On a field robot's turret, an opening gives access to the main screws and to a bundle of leads that bends over just above it. This lid closes the opening.
- Seat: flat ring, 176 mm opening, 220 mm outside, six M6 threads on a 200 mm circle, with a rubber gasket.
- Leads: they rise on the opening's axis to 90 mm above the lid's rim, then turn down again up to 74 mm to one side, over a bend of about 40 mm outside radius.
- Above: a swinging arm leaves about 105 mm over the rim.
- Rain, dust and washing; no load but the screws.
- Comes off by hand tools with the arm in place.
- Quantity: 12 a year.

The leads need a deep, round hollow and the arm above allows little more, so the lid is a dome. At a dozen a year, spinning 3 mm aluminium over a simple former suits a round shell, and 5052 forms well.

Inside it is 92 mm deep, 2 mm over the leads, and outside 95 mm, which leaves about 10 mm under the arm. The mouth is 170 mm across and the wall leans in by 1.5°, so the shell leaves its former. The crown's 50 mm inside radius follows the bend of the leads, about 2 mm clear of them.

The flat rim runs out to 220 mm, level with the gasket's outside. Six 6.6 mm holes take the screws.

The model, in CadQuery:

```python
"""Service lid. Over the turret's main screws and the bend of the leads; the swinging arm passes its crown."""

import math
import cadquery as cq

CLEAR = {3: 3.4, 4: 4.5, 5: 5.5, 6: 6.6, 8: 9, 10: 11, 12: 13.5, 16: 17.5, 20: 22}
DRAFT = 1.5
LID_D = 220
LID_PCD = 200
LID_SCREWS = 6
T3 = 3.04
LID_DOME = 170
TURRET_DOME = (92, 50)


def sin(degrees):
    return math.sin(math.radians(degrees))


def cos(degrees):
    return math.cos(math.radians(degrees))


def tan(degrees):
    return math.tan(math.radians(degrees))


def lid_line(dome, out=0):
    """Half of a spun lid's inside, from the crown's middle to the rim; or of the face that lies so far outside it.

    Its points are the ends of its lines; arcs join the second to the third and the fourth to the fifth."""
    (deep, crown), r = dome, LID_DOME / 2 + out * tan(45 - DRAFT / 2)
    shoulder = r - deep * tan(DRAFT)
    # from each corner to the ends of its arc
    a = (crown + out) * tan(45 - DRAFT / 2)
    b = (2 * T3 - out) * tan(45 - DRAFT / 2)
    return [
        (0, deep + out),
        (shoulder - a, deep + out),
        (shoulder + a * sin(DRAFT), deep + out - a * cos(DRAFT)),
        (r - b * sin(DRAFT), out + b * cos(DRAFT)),
        (r + b, out),
        (LID_D / 2, out),
    ]


dome = TURRET_DOME

inside, outside = lid_line(dome), lid_line(dome, T3)
lid = (
    cq.Workplane("XZ")
    .moveTo(*inside[0])
    .lineTo(*inside[1])
    .tangentArcPoint(inside[2], relative=False)
    .lineTo(*inside[3])
    .tangentArcPoint(inside[4], relative=False)
    .lineTo(*inside[5])
    .lineTo(*outside[5])
    .lineTo(*outside[4])
    .tangentArcPoint(outside[3], relative=False)
    .lineTo(*outside[2])
    .tangentArcPoint(outside[1], relative=False)
    .lineTo(*outside[0])
    .close()
    .revolve(360, (0, 0, 0), (0, 1, 0))
)
screws = (
    cq.Workplane("XY")
    .polarArray(LID_PCD / 2, 0, 360, LID_SCREWS)
    .circle(CLEAR[6] / 2)
    .extrude(T3)
)

result = lid.cut(screws)
```
